Inside a tug's tiller arm, the upper eye of a gas spring hangs on a 10 mm cross pin. The arm's side plates are 90 mm apart inside, and the eye is 10 mm wide and 18 mm across. Two of these parts, one on each side, must keep the eye in the middle while it swings freely through the tiller's travel. The spring's 1,000 N goes into the pin; a spring that stands 2° out of line pushes sideways with about 35 N. 240 a year.

Each side has (90 - 10) / 2 = 40 mm to fill. I make the spacer 39.5 mm long: the 0.5 mm lets the eye swing without being pinched and still keeps it central.

A plain piece of tube is enough, since 35 N on a 59 mm² section is negligible. Tube of 14 × 1.5 mm has an 11 mm bore, which slips over the 10 mm pin, and it is smaller than the eye, so it bears on the eye's flat face and catches nothing. It is sawn from S235 tube, tumbled to take off the burrs, and zinc plated.

CAD program (CadQuery, mm):

```python
"""Long strut spacer."""

import cadquery as cq

SHEET = 3
ARM_W = 96
ARM_IN = ARM_W / 2 - SHEET
STRUT_EYE = 10
STRUT_SPACER_D = 14
STRUT_SPACER_WALL = 1.5
LONG_SPACER_L = ARM_IN - STRUT_EYE / 2 - 0.5
d = STRUT_SPACER_D
bore = STRUT_SPACER_D - 2 * STRUT_SPACER_WALL
length = LONG_SPACER_L

tube = cq.Workplane("XY").circle(d / 2).circle(bore / 2).extrude(length)

result = tube
```
